When a powered ankle frame pushes the toes down, the wearer's shin holds the frame back through a strap. Webbing drawn tight round a narrow shin would pull the frame's two struts inward. This part prevents that. Datum: the shank's middle line above the ankle; x forward, y sideways.

- The strap is 50 mm wide. It must run straight back along both sides at y = ±91, round corners of 48 mm radius, and across the front at x = 80.
- Shin: its front at x = 50, about 110 mm wide, rounded to 47 mm radius, behind an 8 mm foam pad.
- Greatest force from the shin: 517 N, shared by both sides.
- Worn on the body, so light and without sharp edges.
- 24 a year.

The yoke is a stiff bow between a narrow shin and a wide strap. Its outside follows the strap: 182 mm wide with 48 mm corners, so each side of the webbing pulls straight forward with 258 N. Its inside is a seat, the front of a 126 mm wide outline with 55 mm corners, which takes shin and pad; at the yoke's free ends it is about 109 mm across. That leaves 22 mm of depth in the middle, the thinnest place.

It is 50 mm high like the strap. Solid nylon would be heavy, so pockets from both faces leave 2.5 mm walls, a 2 mm web at mid-height and six 2 mm ribs.

Taking the shin as a point load, the middle bends under 258 N x 91 mm = 23.5 N m. The hollow section's modulus is about 2,250 mm³, so it sees 10 MPa, a fraction of what PA12 bears.

Powder printing makes the pockets without tooling. The yoke is built lying flat, so it bends along its layers and doesn't peel them apart. The free ends are rounded by 3 mm.

CAD program (CadQuery, mm):

```python
"""Shin yoke."""

import math
import cadquery as cq

PRINT_WALL = 2
FORK_OUT = 88
CUFF_W = 50
CUFF_T = 3
CUFF_R = 48
SHIN_REACH, SHIN_SEAT, SHIN_SEAT_R = 80, 126, 55
YOKE_DEPTH, YOKE_WALL, YOKE_RIBS, YOKE_RIB_PITCH = 22, 2.5, 6, 26


def make_plan(inside, wall=0):
    """The yoke's outline, drawn in by a wall all round and extruded to the cuff's width."""
    front, back = SHIN_REACH - wall, SHIN_REACH - YOKE_DEPTH + wall
    end = SHIN_REACH - CUFF_R + wall
    outer_r, seat_r = CUFF_R - wall, SHIN_SEAT_R + wall
    outer_y = inside - CUFF_R  # where the corner arcs begin
    seat_y = SHIN_SEAT / 2 - SHIN_SEAT_R
    end_out = outer_y + math.sqrt(outer_r**2 - (front - outer_r - end) ** 2)
    end_in = seat_y + math.sqrt(seat_r**2 - (end - back + seat_r) ** 2)
    return (
        cq.Workplane("XY")
        .moveTo(front, -outer_y)
        .lineTo(front, outer_y)
        .radiusArc((end, end_out), -outer_r)
        .lineTo(end, end_in)
        .radiusArc((back, seat_y), seat_r)
        .lineTo(back, -seat_y)
        .radiusArc((end, -end_in), seat_r)
        .lineTo(end, -end_out)
        .radiusArc((front, -outer_y), -outer_r)
        .close()
        .extrude(CUFF_W / 2, both=True)
        .edges("|Z")
        .edges("<X")
        .fillet(3 - wall)
    )


def make_shin_yoke():
    """As wide as the frame, it carries the shin's 517 N out to both sides: the webbing pulls each strut straight forward, and not inward."""
    inside = FORK_OUT + CUFF_T
    # pockets from both faces leave ribs and a web in the middle
    ribs = (
        cq.Workplane("XY")
        .rarray(1, YOKE_RIB_PITCH, 1, YOKE_RIBS)
        .rect(2 * SHIN_REACH, PRINT_WALL)
        .extrude(CUFF_W, both=True)
    )
    web = cq.Workplane("XY").box(2 * SHIN_REACH, 2 * inside, PRINT_WALL)
    pockets = make_plan(inside, YOKE_WALL).cut(ribs).cut(web)
    return make_plan(inside).cut(pockets)


result = make_shin_yoke()
```
